This is the surface along which a conveyor's flights drag dry grains toward an outlet, at up to 0.3 m/s and with up to 10 kg spread along it. It lies between two rails whose inner faces are 210 mm apart, each with an 8.2 mm groove for M8 nuts 17 mm below the dragging surface; along the machine, measured from its middle, a cross rail begins at +670 mm, the toes of the trough walls hang past the surface from -340 to -310 mm, and the grains must drop off freely between. A guard, 5 mm thick with its underside 21 mm below the surface, slides in the rails up to -305.5 mm and has to be stopped there, while a tongue on it, 194 mm wide, runs on under the surface to -275 mm; the flights pass as close as 2 mm above the surface, and five pieces a year are needed.

Grains scrape this surface all day, so it is stainless 304 sheet, 1.5 mm thick. It is laser-cut and folded down along both long edges, which needs no tool of its own for five a year.

The folded channel is 209.5 mm wide, within 0.3 mm either way, and runs from -305 to +669 mm, clear of the wall toes and the cross rail. At 210 mm it would have no play between the rails, and one folded slightly too wide would jam; the widest allowed, 209.8 mm, still has 0.2 mm. Its flanges are 32 mm deep. That takes the 9 mm holes 17 mm down, three a side, and reaches below the guard, so the flange ends stop it.

With 10 kg spread along it, each metre carries about 101 N. Even as a line load at mid-width, that bends the sheet by 101 x 209.5³ / (48 x 193,000 x 293) = 0.34 mm. It bends down, away from the flights, so the 2 mm under them only grows.

CAD program (build123d, mm):

```python
"""Trough floor."""

from math import radians, tan
from build123d import *

PROFILE = 40
HALF = PROFILE / 2
M3, M6, M8 = 3, 6, 8
CLEAR = {M3: 3.4, M6: 6.6, M8: 9}
END_X = 690
SIDE_Y = 125
TOP_Z = 310
INNER_X = END_X - HALF
INNER_Y = SIDE_Y - HALF
DECK_Z = TOP_Z + HALF
BED_Z = DECK_Z + 2 * PROFILE
PITCH = 9.525
TEETH = 64
TOOTH_ANGLE = 360 / TEETH
RUN_R = PITCH / 2 / tan(radians(TOOTH_ANGLE / 2))
FLIGHT_OUT = 24
BLOCK_H = 42.9
AXIS_Z = BED_Z + BLOCK_H
SHEET_T = 1.52
SHEET_R = 1.6
FLIGHT_GAP = 5
FLOOR_PLAY = 0.5  # between the rails, both sides together; the folded width is held within 0.3 either way
FLOOR_X, FLOOR_FLANGE, FLOOR_SCREWS_X = (-305, INNER_X - 1), 32, (-258, 182, 622)
FLOOR_Z = round(AXIS_Z - RUN_R - FLIGHT_OUT - FLIGHT_GAP, 1)


def span(x, y, radius=0):
    """A rectangle between two x and two y."""
    with BuildSketch() as sketch:
        with Locations((sum(x) / 2, sum(y) / 2)):
            Rectangle(x[1] - x[0], y[1] - y[0])
        if radius:
            fillet(sketch.vertices(), radius)
    return sketch.sketch


def about(size):
    return (-size / 2, size / 2)


def channel(x, width, flange, holes_x, hole_drop, hole_d):
    """Sheet with both long edges folded down; its top face lies at z = 0. holes_x: those of the front flange, and of the rear one."""
    with BuildPart() as sheet:
        with BuildSketch(Plane.YZ.offset(x[0])) as section:
            add(span(about(width), (-flange, 0)))
            add(span(about(width - 2 * SHEET_T), (-flange, -SHEET_T)), mode=Mode.SUBTRACT)
            fillet(section.vertices().group_by(Axis.Y)[1], SHEET_R)
            fillet(section.vertices().group_by(Axis.Y)[-1], SHEET_R + SHEET_T)
        extrude(amount=x[1] - x[0])
        with Locations(*((at, y, -hole_drop) for y, row in zip(about(width), holes_x) for at in row)):
            Cylinder(hole_d / 2, 4 * SHEET_T, rotation=(90, 0, 0), mode=Mode.SUBTRACT)
    return sheet.part


FLOOR = (FLOOR_X, 2 * INNER_Y - FLOOR_PLAY, FLOOR_FLANGE, (FLOOR_SCREWS_X, FLOOR_SCREWS_X), FLOOR_Z - TOP_Z, CLEAR[M8])

result = channel(*FLOOR)
```
